- Purpose: hang one corner of a drone's liquid tank from a landing leg.
- Datum: a point on the leg's axis. X runs along the craft, Y away from the tank, Z up.
- The leg is an 18 mm tube, 20° from upright. Going down, it runs outward along Y, swung 30° toward −X. The clamp slides on from the leg's foot.
- The tank offers an upright M5 thread in a brass insert, whose top face is at (0, −35.5, −14).
- Above that point the tank's wall stands at Y = −46. A 5 mm radius joins its foot to the ledge that holds the insert, at Z = −15.
- Worst load: 143 N downward at the insert, in a hard landing with a full tank.
- The height on the leg is set at assembly with hand tools, from outside.
- Spray chemicals and washing water reach it.
- 600 a year, with no money for a tool.

A slanted bore joined to a level seat is awkward to machine, and there is no tool budget, so I print it in PA12 powder.

A barrel 25 mm across wraps the leg with 3.5 mm of wall. It is slit on the side away from the tank, where a hex key reaches two M3 pinch screws, 12 mm apart. They let the clamp slide, then lock it at the right height.

From the barrel a level ear, 14 mm wide and 8 mm thick, reaches to the insert and takes an M5 screw from above. Its rounded end stays 3.5 mm off the tank's wall, and its lower edge 0.7 mm off the radius at the wall's foot. The ear alone would see 143 N × 26 mm / 149 mm³ = 25 MPa, about half of what PA12 bears. A 7 mm gusset to the barrel lowers that.

The pinch's grip on the leg is still to be tested under the landing load.

CAD program (build123d, mm):

```python
"""Tank clamp B."""

import math
from build123d import *

def sin(degrees):
    return math.sin(math.radians(degrees))


def cos(degrees):
    return math.cos(math.radians(degrees))


def tan(degrees):
    return math.tan(math.radians(degrees))


UP = (Align.CENTER, Align.CENTER, Align.MIN)
CLEAR = {3: 3.4, 4: 4.5, 5: 5.5}  # clearance holes, ISO 273 medium
ARM_Z = 386
PLATE_T = 2
CLAMP_H = 20
FLOOR_Z = ARM_Z - CLAMP_H - PLATE_T
LEG_D = 18
LEG_TOP = (55, 105)
LEG_LEAN = 20
LEG_SPLAY = 30
TANK_CLAMP_Z, TANK_CLAMP_D, TANK_CLAMP_H, TANK_EAR_W, TANK_EAR_T = 183, 25, 24, 14, 8
TANK_PINCH_OUT, TANK_PINCH_STEP, TANK_PINCH_W, TANK_PINCH_SLIT = 15.5, 12, 10, 1
LEDGE_Z = (149, 168)
INSERT_HEAD = 1
LEDGE_BOLT_Y = 126.5


def leg_at(z):
    """The point at height z on the axis of the leg at +x, +y."""
    run = (FLOOR_Z - z) * tan(LEG_LEAN)
    return Vector(LEG_TOP[0] + run * sin(LEG_SPLAY), LEG_TOP[1] + run * cos(LEG_SPLAY), z)


def leg_tilt(hand):
    """Turns Z onto the axis of the leg at +y and +x (hand 1) or -x (hand -1)."""
    return Rot(0, 0, -hand * LEG_SPLAY) * Rot(LEG_LEAN, 0, 0) * Rot(0, 0, hand * LEG_SPLAY)


def make_tank_clamp_a():  # about the axis of the leg at +x, +y
    along = leg_tilt(1)
    reach, under = leg_at(TANK_CLAMP_Z).Y - LEDGE_BOLT_Y, LEDGE_Z[1] + INSERT_HEAD - TANK_CLAMP_Z
    with BuildPart() as clamp:
        with BuildSketch(Plane(along)):
            Circle(TANK_CLAMP_D / 2)
            RectangleRounded(TANK_PINCH_W, TANK_PINCH_OUT + 4.5, 1.5, align=(Align.CENTER, Align.MIN))
        extrude(amount=TANK_CLAMP_H / 2, both=True)
        with BuildSketch(Plane.XY.offset(under)):
            with Locations((0, -reach)):
                Circle(TANK_EAR_W / 2)
                Rectangle(TANK_EAR_W, reach, align=(Align.CENTER, Align.MIN))
        extrude(amount=TANK_EAR_T)
        with BuildSketch(Plane.YZ):  # gusset
            Polygon((7 - reach, under), (-LEG_D / 2, under), (-LEG_D / 2, TANK_CLAMP_H / 4), (7 - reach, under + TANK_EAR_T), align=None)
        extrude(amount=TANK_EAR_W / 4, both=True)
        with Locations(along):
            Cylinder(LEG_D / 2, 3 * TANK_CLAMP_H, mode=Mode.SUBTRACT)
            Box(TANK_PINCH_SLIT, TANK_CLAMP_D, 3 * TANK_CLAMP_H, align=(Align.CENTER, Align.MIN, Align.CENTER), mode=Mode.SUBTRACT)
            with Locations(*[Pos(0, TANK_PINCH_OUT, s * TANK_PINCH_STEP / 2) * Rot(0, 90, 0) for s in (1, -1)]):
                Cylinder(CLEAR[3] / 2, TANK_PINCH_W, mode=Mode.SUBTRACT)
        with Locations((0, -reach, under)):
            Cylinder(CLEAR[5] / 2, TANK_EAR_T, align=UP, mode=Mode.SUBTRACT)
    return clamp.part


result = mirror(make_tank_clamp_a(), about=Plane.YZ)
```
